This duct leads air down the back wall of an incubator chamber, from a fan to a water pan, and hides a UV lamp from the cells. 2,000 a year.

Measure from the chamber's back wall, its floor and its middle.
- Two pins at ±105 mm, 662 mm up, have 5 mm necks 39.5 to 41.5 mm off the wall, and 8 mm heads. The duct hangs there and lifts off by hand.
- The fan wheel is 90 mm across, centred 630 mm up. It draws air from the front.
- The lamp lies 220 mm up. Sensor tips reach 38 mm off the wall.
- Shelves end 41 mm off the wall.
- Ribs on the wall leave 305 mm of width. From 680 mm up, the wall curves into the roof, which is at 700 mm.
- Two covers hook in by 20 mm wide tabs at ±100 mm: one downward through the top, 18 to 19 mm off the wall, the other through the front, 87 mm up.
- It must withstand a 121 °C autoclave.

The sensors and the shelves leave only 3 mm between them for the duct's front. I put its outer face 41 mm off the wall, so the 1 mm sheet clears the sensor tips by 2 mm and just meets the shelves.

It is one piece of stainless 304, laser-cut, folded and polished. It stands the autoclave and has no joints to hold dirt. The sides fold back to the wall, 296 mm apart, and make a channel that keeps the lamp's light off the shelves. They stop 679 mm up, just below the wall's curve. The top flange stops 9 mm short of the wall plane for the same reason.

A 60 mm hole feeds the fan at its centre. The two hanging holes are 12 mm, centred 3.5 mm below the pins, so their upper edges rest on the necks. A 3 mm lift centres them well enough for the 8 mm heads to pass. Slots 21 mm long take the tabs of both covers with 0.5 mm to spare at each end.

CAD program (FreeCAD, mm):

```python
"""Duct. x = 0 is the chamber's middle. y runs back from the duct's front face to the chamber's back wall at y = 41. z points up, and the chamber's floor is at z = 150."""

import FreeCAD as App
import Part
from FreeCAD import Vector

SHEET = 1
CHAMBER_Y = 523
DUCT_X, DUCT_Y, DUCT_Z, FAN_Z = 148, 482, (236, 843), 780
PIN_X = 105
PIN_Z = 812
PIN_NECK = 5
PIN_HOLE = 12
TAB_X, TAB_W, TAB_Y = 100, 20, 23  # the tabs by which fan cover and pan cover hook into the duct


def block(x0, x1, y0, y1, z0, z1):
    return Part.makeBox(x1 - x0, y1 - y0, z1 - z0, Vector(x0, y0, z0))


def drill(x, z, d, depth=6):
    return Part.makeCylinder(d / 2, depth, Vector(x, 0, z), Vector(0, 1, 0))


def fold(face, other, way, r=SHEET):
    """Makes a bent strip along way. Its metal lies between the outer points of face and the inner points of other; r is the inside radius."""
    strip = Part.Face(Part.makePolygon(face + other[::-1] + face[:1])).extrude(way)
    for points, radius in ((face, r + SHEET), (other, r)):
        middles = [corner + way * 0.5 for corner in points[1:-1]]
        bends = [e for e in strip.Edges if any(e.CenterOfMass.distanceToPoint(m) < 0.01 for m in middles)]
        strip = strip.makeFillet(radius, bends)
    return strip


(low, high), x, y = DUCT_Z, DUCT_X, CHAMBER_Y - DUCT_Y
t = SHEET

sides = fold(
    [Vector(-x, y, low), Vector(-x, 0, low), Vector(x, 0, low), Vector(x, y, low)],
    [Vector(t - x, y, low), Vector(t - x, t, low), Vector(x - t, t, low), Vector(x - t, y, low)],
    Vector(0, 0, high - 14 - low),
)
back = fold(
    [Vector(2 - x, y - 9, high), Vector(2 - x, 0, high), Vector(2 - x, 0, low - 10)],
    [Vector(2 - x, y - 9, high - t), Vector(2 - x, t, high - t), Vector(2 - x, t, low - 10)],
    Vector(2 * (x - 2), 0, 0),
)
duct = sides.fuse(back).removeSplitter()

cuts = [drill(0, FAN_Z, 60)]
for s in (-1, 1):
    left, right = s * TAB_X - TAB_W / 2 - 0.5, s * TAB_X + TAB_W / 2 + 0.5
    cuts.append(block(left, right, 0, SHEET, low, low + 10))
    cuts.append(block(left, right, TAB_Y - 2.2, TAB_Y + 0.3, high - SHEET, high))
    cuts.append(drill(s * PIN_X, PIN_Z - (PIN_HOLE - PIN_NECK) / 2, PIN_HOLE))

result = duct.cut(cuts).removeSplitter()
Part.show(result)
```
